You're designing the top half of a pump unit's case. Datum: the case's centre on the table, z up, user at +y; the finished top is at z 53.

It closes onto the bottom half at z 26: outline 140 x 120, R30, wall 2.6, with a tongue 1.6 high on the inner half of the wall. Four 2.9 screws, 9.5 long, come up from below at (±42, ±48) through the bottom half's towers, which end at z 33; their heads bear 2.2 lower. The control board hangs inside with its upper face at z 43, held by 2.2 screws at (±45, -34) and (±45, 24). Its display, 62 x 32 at y -16, reaches z 51. Five touch springs of 10 stand at y 36, 18 apart, and end at z 49.4. A smoked sheet 1 thick covers display and keys. An air socket (neck 15.6, x -13.5, +y side) is centred on the seam, and a USB-C mouth (9 x 3.2, -x side, y 3.5) stands on it, with a body that reaches z 30.6. 20,000 a year.

It is the face of the product and carries the electronics, so I mould it in ABS with a 2.6 wall. The sides taper by 4.5° upward, and the top edge is rounded by 1.5.

The sheet lies in a recess 1 deep, flush with the top. That recess also hides what the mould needs: the four case bosses are 16.4 long, and cores from above keep them from sinking. The display has a window of 63.2 x 33.2 through the roof. The keys need no holes, since touch works through 2.6 of roof and 1 of sheet. Low rings under the roof centre their springs.

The board screws to four bosses that end at z 43, so it goes in from below and leaves with the top. A rebate 1.8 deep takes the tongue with 0.2 to spare, so the rims close first. Half-round notches and ribs close over the air socket, and another rib holds the USB body down.

CAD program (build123d, mm):

```python
"""Upper shell."""

import math
from build123d import *

PLAY = 0.1
SMALL = dict(d=2.2, pilot=1.7, hole=2.5, head=4.2, high=1.8, boss=4.8)
LARGE = dict(d=2.9, pilot=2.3, hole=3.2, head=5.5, high=2.4, boss=6.4)
DRAFT, PILOT_DEPTH, BOSS_CORE_D = 1, 9, 3.6
UNIT_W = 140
UNIT_D = 120
UNIT_R = 30
UNIT_H = 53
UNIT_SEAM = 26
UNIT_WALL = 2.6
UNIT_TAPER = 4.5
UNIT_TOP_R = 1.5
PANEL_INSET, PANEL_T, LIP = 7.5, 1, 1.6
CEILING = UNIT_H - PANEL_T - UNIT_WALL
CASE_SCREWS, TOWER_H = [(x, y) for x in (-42, 42) for y in (-48, 48)], 33
RIB = 1.7
USB_Y, USB_MOUTH, USB_BODY = 3.5, (9, 3.2, UNIT_WALL + 0.3), (9, 12, 6)  # USB Type-C
SOCKET_X = -13.5
SOCKET_NECK_D = 15.6
SOCKET_BLOCK = 17
SOCKET_TUBE_D = 11
SOCKET_STEPS = (3.5, -3.5, -5, -7.7, -9.2, -15.4, -17)  # face, block, window from and to, block's end, bore's floor, barb
BOARD_Z = 41.4
BOARD_T = 1.6
BOARD_SCREWS = [(x, y) for x in (-45, 45) for y in (-34, 24)]
DISPLAY_Y, DISPLAY_SIZE = -16, (62, 32, 8)
KEYS, KEY_D = [(18 * k, 36) for k in range(-2, 3)], 10
TOP = (Align.CENTER, Align.CENTER, Align.MAX)


def post(d, height, draft=DRAFT):
    """A round boss or pin from z = 0 upward that narrows by its draft."""
    return Solid.make_cone(d / 2, d / 2 - height * math.tan(math.radians(draft)), height)


def toward(at, way):
    return Location(Plane(at, z_dir=way))


def tapered(outline, z, height, taper, edge=0):
    """An outline drawn out from z with draft (downward, if height is negative); edge rounds the far end."""
    with BuildPart() as solid:
        extrude(Pos(0, 0, z) * outline, amount=abs(height), dir=(0, 0, 1), taper=taper)
        if edge:
            fillet(solid.faces().sort_by(Axis.Z)[-1].edges(), edge)
        if height < 0:
            mirror(about=Plane.XY.offset(z), mode=Mode.REPLACE)
    return solid.part


def rounded(length, width, radius, inset=0):
    with BuildSketch() as outline:
        RectangleRounded(length - 2 * inset, width - 2 * inset, radius - inset)
    return outline.sketch


def rib(x, y, size, z, to):
    """A rib of that size in plan, which stands on z and reaches up or down with draft."""
    with BuildSketch() as plan:
        with Locations((x, y)):
            Rectangle(*size)
    return tapered(plan.sketch, z, to - z, 0.6)


def boss(at, size, z, to):
    """A screw boss from the wall at z, and its pilot hole."""
    way, height = (0, 0, math.copysign(1, to - z)), abs(to - z)
    outside = toward((*at, z), way) * post(size["boss"] + 0.02 * height, height, 0.6)
    return outside, toward((*at, to), way) * Rot(180, 0, 0) * post(size["pilot"], min(height + 0.2, PILOT_DEPTH), 0.4)


def boss_core(at, z, to):
    """Cores a tall boss out from the outer face at z, to one floor short of its pilot hole."""
    return toward((*at, z), (0, 0, math.copysign(1, to - z))) * post(BOSS_CORE_D, abs(to - z) - PILOT_DEPTH - 1.8, 0.6)


def rebate(outline, wall, z):
    with BuildPart() as groove:
        extrude(Pos(0, 0, z) * outline(wall / 2 - PLAY / 2), amount=LIP + 0.2)
    return groove.part


def notch(at, way, d, length, up=0):
    """A half-round way through a rim or rib; up opens it straight through a tongue."""
    with BuildPart() as cutter:
        with BuildSketch(Plane(at, x_dir=Vector(0, 0, 1).cross(Vector(way)), z_dir=way)):
            Circle(d / 2)
            if up:
                Rectangle(d, up, align=(Align.CENTER, Align.MIN))
        extrude(amount=length)
    return cutter.part


USB_X, USB_Z = UNIT_WALL + 0.5 - UNIT_W / 2, UNIT_SEAM + USB_MOUTH[1] / 2
SOCKET_RIB_Y = UNIT_D / 2 + SOCKET_STEPS[4] - RIB / 2


def unit_outline(inset=0):
    return rounded(UNIT_W, UNIT_D, UNIT_R, inset)


def socket_ways(up=0):
    return [notch((SOCKET_X, UNIT_D / 2 + 1, UNIT_SEAM), (0, -1, 0), SOCKET_NECK_D + PLAY, 5, up),
            notch((SOCKET_X, SOCKET_RIB_Y + 2, UNIT_SEAM), (0, -1, 0), SOCKET_TUBE_D + PLAY, 4)]


def socket_box(z, to):
    """A rib behind the socket and two beside it, which tie that to the wall and keep the socket from turning."""
    side, depth = (SOCKET_BLOCK + RIB) / 2 + PLAY, UNIT_D / 2 - SOCKET_RIB_Y
    return [rib(SOCKET_X, SOCKET_RIB_Y, (2 * side + RIB + 1, RIB), z, to), *(rib(SOCKET_X + s * side, SOCKET_RIB_Y + depth / 2, (RIB, depth), z, to) for s in (-1, 1))]


def usb_way():
    return Pos(-UNIT_W / 2 - 1, USB_Y - USB_MOUTH[0] / 2 - PLAY, UNIT_SEAM) * Solid.make_box(UNIT_WALL + 2, USB_MOUTH[0] + 2 * PLAY, USB_MOUTH[1] + PLAY)


def upper_shell_skin():
    window = Pos(0, DISPLAY_Y) * rounded(DISPLAY_SIZE[0] + 1.2, DISPLAY_SIZE[1] + 1.2, 0.8)
    sunk = [tapered(unit_outline(PANEL_INSET - 0.2), UNIT_H, -PANEL_T, 3), tapered(window, UNIT_H - PANEL_T, -UNIT_WALL, 3)]
    sunk += [boss_core(at, UNIT_H - PANEL_T, TOWER_H) for at in CASE_SCREWS]
    return tapered(unit_outline(), UNIT_SEAM, UNIT_H - UNIT_SEAM, UNIT_TAPER, UNIT_TOP_R), sunk


skin, sunk = upper_shell_skin()
bosses = [boss(at, LARGE, CEILING, TOWER_H) for at in CASE_SCREWS] + [boss(at, SMALL, CEILING, BOARD_Z + BOARD_T) for at in BOARD_SCREWS]
with BuildPart() as frame_work:
    add(rib(USB_X + 3, USB_Y, (9, RIB), CEILING, USB_Z + USB_BODY[2] / 2))
    add(socket_box(CEILING, UNIT_SEAM + LIP + 0.4))
    add(socket_ways()[1], mode=Mode.SUBTRACT)
    add(tapered(unit_outline(1), UNIT_SEAM, CEILING - UNIT_SEAM + 1, UNIT_TAPER), mode=Mode.INTERSECT)
with BuildPart() as shell:
    add(skin)
    add(tapered(unit_outline(UNIT_WALL), UNIT_SEAM, CEILING - UNIT_SEAM, UNIT_TAPER, 1), mode=Mode.SUBTRACT)
    add(rebate(unit_outline, UNIT_WALL, UNIT_SEAM), mode=Mode.SUBTRACT)
    add([solid for solid, _ in bosses] + [frame_work.part])
    with Locations(*((*at, CEILING) for at in KEYS)):  # rings that centre the key springs
        Cylinder(KEY_D / 2 + 1.5, 2, align=TOP)
        Cylinder(KEY_D / 2 + 0.3, 2, align=TOP, mode=Mode.SUBTRACT)
    add(sunk + [hole for _, hole in bosses] + [socket_ways()[0], usb_way()], mode=Mode.SUBTRACT)

result = shell.part
```
